When the breaker is closed, a hook holds its toggle, and this fixed shaft holds the hook. It spans two steel plates, 4 mm thick, each with a 10 mm hole. All distances run from the left plate's inner face:

- hook, 5 mm thick, 12 mm bore: 39.5 to 44.5 mm; it must turn freely
- loose spacer tube, 12 mm bore: 44.7 to 77.6 mm
- closing latch, 6 mm thick, 10 mm bore: 77.8 to 83.8 mm; it turns too
- right plate: from 84 mm
- a return spring's hook, made for 14 mm diameter, at 6 mm; it pulls with 3 N.

The parts go on from the right, and the right plate comes last. The hook loads the shaft with about 1.4 kN at rest and an estimated 4.3 kN at the peak of a 65 kA fault. Pivots are greased for life. We build 1,200 a year.

A fault bends this shaft hard. The hook sits midway between plates whose centres are 88 mm apart, so 4.3 kN gives 4,300 × 88 / 4 / 167 mm³ = about 565 MPa on the 11.95 mm land. Structural steel would stay bent. The hook's 12 mm bore allows no thicker shaft, so it is 42CrMo4, hardened to 44 HRC.

Beyond the left plate the steps shrink toward the right, as the parts are threaded on from that side. A 10.04 mm end presses into the left plate. The 14 mm land next to it takes the return spring, and its shoulder places the hook with 0.2 mm of play. The 11.95 mm land carries hook and spacer. The last land, 9.95 mm, carries the closing latch and slips into the right plate, so that this plate can go on last.

The shaft is turned from bar, hardened, and then ground on its seats, because running clearances of 0.05 mm wouldn't survive hardening. It is blackened.

The model, in build123d:

```python
"""Hook shaft. Hardened: the closed toggle bends it with 180 MPa, a 65 kA fault with 560.
It lies along x, and the left plate's inner face is at x = 16."""

from math import dist
from build123d import *

def about(middle, size):
    return middle - size / 2, middle + size / 2


PRESS = 0.04
PLAY = 0.2
MECH_X, MECH_W, PLATE_T, LINK_T = 58, 84, 4, 5
MECH_L, MECH_R = about(MECH_X, MECH_W)
LATCH_X = 96.8
AXES = {"x": Vector(1, 0, 0), "y": Vector(0, 1, 0), "z": Vector(0, 0, 1)}
VIEWS = {"x": Plane.YZ, "y": Plane.XZ, "z": Plane.XY}


def outline(corners):
    """A face through corners (u, v) or (u, v, radius)."""
    if sum(a[0] * b[1] - b[0] * a[1] for a, b in zip(corners, [*corners[1:], corners[0]])) < 0:
        corners = corners[::-1]
    with BuildSketch() as face:
        Polygon(*[c[:2] for c in corners], align=None)
        for radius in sorted({c[2] for c in corners if len(c) > 2}):
            spots = [c[:2] for c in corners if c[2:] == (radius,)]
            fillet([v for v in face.vertices() if any(dist((v.X, v.Y), s) < 1e-4 for s in spots)], radius)
    return face.sketch


def turned(axis, start, *lands, lead=0.3):
    """A turned shape about the axis, with a lead-in at both ends: each land is (diameter, where it ends)."""
    corners = [(start, 0)]
    for d, end in lands:
        corners += [(corners[-1][0], d / 2), (end, d / 2)]
    with BuildSketch(Plane((0, 0, 0), AXES[axis], VIEWS[axis].x_dir)) as section:
        add(outline([*corners, (end, 0)]))
        chamfer([v for v in section.vertices() if min(dist((v.X, v.Y), corners[k]) for k in (1, -1)) < 1e-4], lead)
    revolve(section.sketch, Axis((0, 0, 0), AXES[axis]))


with BuildPart() as shaft:
    turned("x", MECH_L - PLATE_T, (10 + PRESS, MECH_L), (14, MECH_X - LINK_T / 2 - PLAY), (11.95, LATCH_X - 3 - PLAY), (9.95, MECH_R + PLATE_T))

result = shaft.part
```
